Under a multistage vacuum pump's casing, one part closes the gas pockets, lets the last stage out to a silencer, and seats a relief valve that vents the first stage into the same silencer.

Datum: x from the casing's gear end, y from its middle line, in mm.

- Casing: 210 long; flat underside; pockets 24 wide from x 23.5 to 198; last outlet 8 x 24 at x 15; O-ring in its own groove, 201 x 54 about x 105; M5 threads at x 15, 75, 135, 195, y ±35.
- Silencer blocks press on from below at x 15 (seal 17 x 33) and x 135 (seal 37 across), and share those screws.
- Relief poppet at x 135, opening downward: 12.6 head, with a 2 mm O-ring behind it and a 22 disc below.
- Coolers begin at y ±50.
- Vacuum above, up to 1.3 bar absolute below; water vapour; 110 °C.
- Yearly need: 1,000.

The relief valve's seat is cut straight into this plate, so the valve needs no separate seat and no further joint between vacuum and exhaust. The seat is a 13 mm bore, 0.2 mm clear of the poppet's head all round. Its lower edge opens in a 90° cone, 16.2 mm at the mouth, on which the O-ring closes.

The plate is 304 against the vapour, laser cut and then milled. The outlet slot repeats the casing's 8 x 24 mm opening, so no step narrows the gas way. The faces round slot and seat stay flat, because the casing and the silencer blocks bring the grooves.

At 209 x 98 mm the plate clears the coolers by 1 mm a side. It is 8 mm thick: 1.3 bar over a 24 mm pocket gives 0.13 x 24² / 8 x 6 / 8² = 0.9 MPa. Eight plain 5.5 mm holes let the M5 screws pass through to the casing.

CAD program (CadQuery, mm):

```python
"""Bottom plate, the way up that it is fitted: z = 0 is its lower face, and the casing's gear end lies at x = -100."""

import cadquery as cq

SIDES = (-1, 1)
CLEAR = {3: 3.4, 4: 4.5, 5: 5.5, 6: 6.6, 8: 9}
STAGE_WIDTHS, PARTITIONS, END_WALL = (70, 32, 18, 12, 10), (16, 14, 14, 14), 10  # the first stage sweeps 2,000 L/min, the last 286
CASING_X1 = 110
CASING_L = sum(STAGE_WIDTHS) + sum(PARTITIONS) + END_WALL
CASING_X = CASING_X1 - CASING_L / 2
STAGES = [(CASING_X1 - sum(STAGE_WIDTHS[:k + 1]) - sum(PARTITIONS[:k]), w) for k, w in enumerate(STAGE_WIDTHS)]  # start, width
LAND_W = 96
PASSAGE_W = 24
POCKET_R = 3.2
OUTLET_PORT = (8, PASSAGE_W)
OUTLET_X = STAGES[-1][0] + STAGE_WIDTHS[-1] / 2
LID = (CASING_L - 1, LAND_W + 2)
LID_R = 5
LID_T = 8
LID_SCREW_Y = 35
LID_XS = [OUTLET_X + 60 * k for k in range(4)]
LID_SCREWS = [(x, s * LID_SCREW_Y) for x in LID_XS for s in SIDES]
SEAT_CONE = 1.6
RELIEF_X = LID_XS[2]
RELIEF_BORE = 13

SPLIT_FACE = cq.Plane(origin=(0, 0, 0), xDir=(1, 0, 0), normal=(0, 0, -1))


def closing_plate():
    return (
        cq.Workplane("XY", origin=(CASING_X, 0, 0))
        .box(*LID, LID_T, centered=(True, True, False))
        .edges("|Z")
        .fillet(LID_R)
        .faces(">Z")
        .workplane(origin=(0, 0, 0))
        .pushPoints(LID_SCREWS)
        .hole(CLEAR[5])
    )


def outlet_slot(x, depth):
    return (
        cq.Workplane("XY", origin=(x, 0, 0))
        .box(*OUTLET_PORT, depth, centered=(True, True, False))
        .edges("|Z")
        .fillet(POCKET_R)
    )


result = (
    closing_plate()
    .cut(outlet_slot(OUTLET_X, LID_T))
    .copyWorkplane(cq.Workplane(SPLIT_FACE))
    .pushPoints([(RELIEF_X, 0)])
    .cskHole(RELIEF_BORE, RELIEF_BORE + 2 * SEAT_CONE, 90)
)
```
